- Joins an upright post to its base on a fermenter's deck. The post steadies a glass vessel, and one of the two also carries a sampling arm of about 1 N, 82 mm off its axis.
- Datum: deck surface, on the post's axis.
- Foot base: flange 32 mm across, up to z 5; above it a boss 19.9 mm across, with its top at z 17. A groove 17 mm across runs round the boss from z 9.5 to 14.5.
- Post: 10 mm rod with an M10 × 1 thread that reaches down to z 19. Turning it adjusts the post's height.
- Vibration up to 20 Hz; the joint must not work loose.
- Splashed with medium, wiped with ethanol.
- Two per fermenter, 400 a year.

The part is round, wet and visible, so it is turned from stainless 303 and passivated. A 20 mm recess drops over the boss with 0.05 mm clearance all round, and its ceiling rests on the boss at z 17. The lower rim ends at z 7, 2 mm above the flange, so the ceiling always seats first.

An M4 set screw at z 12 enters the groove and stops the cone from lifting. The skirt there gives that screw 6.5 mm of thread.

Above the boss, M10 × 1 thread runs from z 17 to 31. The post engages 12 mm of it, and the fine pitch sets its height by 1 mm a turn. Neither this thread nor the set screw's locks itself against vibration, so both are assembled with medium threadlocker, which is left to cure once the height is set. From 33 mm across, the outside tapers to 18 mm at the top, so liquid runs off.

The model, in FreeCAD:

```python
"""Foot cone."""

import FreeCAD as App
import Part
from FreeCAD import Vector

POST_D = 10
CONE_H = 31
BOSS_H = 17
LOCK_Z = 12
X = Vector(1, 0, 0)


def turn(*points):
    """A solid turned about the z axis from (radius, z) points."""
    corners = [Vector(r, 0, z) for r, z in points]
    profile = Part.Face(Part.makePolygon(corners + corners[:1]))
    return profile.revolve(Vector(0, 0, 0), Vector(0, 0, 1), 360)


CONE_LOCK = Vector(16.5, 0, LOCK_Z)

cone = turn((10, 7), (16, 7), (16.5, 7.5), (16.5, 16), (9, CONE_H), (POST_D / 2, CONE_H), (POST_D / 2, BOSS_H), (10, BOSS_H))
cone = cone.cut(Part.makeCylinder(4 / 2, 8 + 0.5, CONE_LOCK + X * 0.5, -X))

result = cone
Part.show(result)
```
